Each bottom corner of a cutting-table frame needs a part that holds the corner square during assembly and takes a leg from below. The corner is a clear square of 195.2 mm between four upright 4 mm sheets; measured from its centre, each sheet has two notches in its bottom edge at ±50.8 mm, 32.15 mm long and 4 mm deep. Legs bolt on with 16 mm bolts on lines at ±25.4 and ±76.2 mm both ways and push up with about 355 N each, hot slag drops from above, and 1,200 are needed a year, fitted without a jig by welders, who then MIG-weld each tab to its sheet from outside, over the tab's whole length.

Welders will pick these up any way round, so the plate is the same on all four sides and both faces: one laser-cut blank of 4 mm S235 for every corner.

The body is 194.8 mm square, 0.2 mm clear on each side, close enough to square the sheets around it. Two 31.75 mm tabs on each edge enter the notches, with 1 mm chamfers to find them and a round relief beside each root so the shoulders can close up.

The plate is as thick as the notches are deep, so it lies flush underneath. A leg's push presses the tabs against the notch roofs: 355 N over eight tabs is only 44 N each.

Sixteen 16.1 mm holes cover the leg's whole grid. They open only 9% of the plate, so most slag, small or large, stays on it and has to be brushed off.

The part in CadQuery (millimetres):

```python
"""Corner plate. Squares the frame and takes a leg; it fits any way round."""

import cadquery as cq

IN = 25.4
T = 4
BAY = 8 * IN                        # a corner bay, over its walls and ribs
HOLE_D, GRID = 16.1, 2 * IN         # the middle of 16 +0.2
COLUMNS = 4
TAB, RELIEF_D = 1.25 * IN, 4
PLAY = 0.4                          # of the body between the sheets, half on each side
LEAD_IN = 1                         # chamfer on the tabs
PLATE_TABS = (-GRID, GRID)


def add_tabs(outline, span, places, cos, sin):
    """Draws one edge, up to its corner: chamfered tabs, with a relief beside each root."""
    def at(x, y):
        return (cos * x - sin * y, sin * x + cos * y)

    root = span / 2
    tip = root + T
    for place in places:
        low, high = place - TAB / 2, place + TAB / 2
        outline = (
            outline
            .lineTo(*at(root, low - RELIEF_D))
            .threePointArc(at(root - RELIEF_D / 2, low - RELIEF_D / 2), at(root, low))
            .lineTo(*at(tip - LEAD_IN, low))
            .lineTo(*at(tip, low + LEAD_IN))
            .lineTo(*at(tip, high - LEAD_IN))
            .lineTo(*at(tip - LEAD_IN, high))
            .lineTo(*at(root, high))
            .threePointArc(at(root - RELIEF_D / 2, high + RELIEF_D / 2), at(root, high + RELIEF_D))
        )
    return outline.lineTo(*at(root, span / 2))


side = BAY - 2 * T - PLAY
outline = cq.Workplane("XY").moveTo(side / 2, -side / 2)
for cos, sin in ((1, 0), (0, 1), (-1, 0), (0, -1)):
    outline = add_tabs(outline, side, PLATE_TABS, cos, sin)

plate = (
    outline.close()
    .rarray(GRID, GRID, COLUMNS, COLUMNS)
    .circle(HOLE_D / 2)
    .extrude(T)
)

result = plate
```
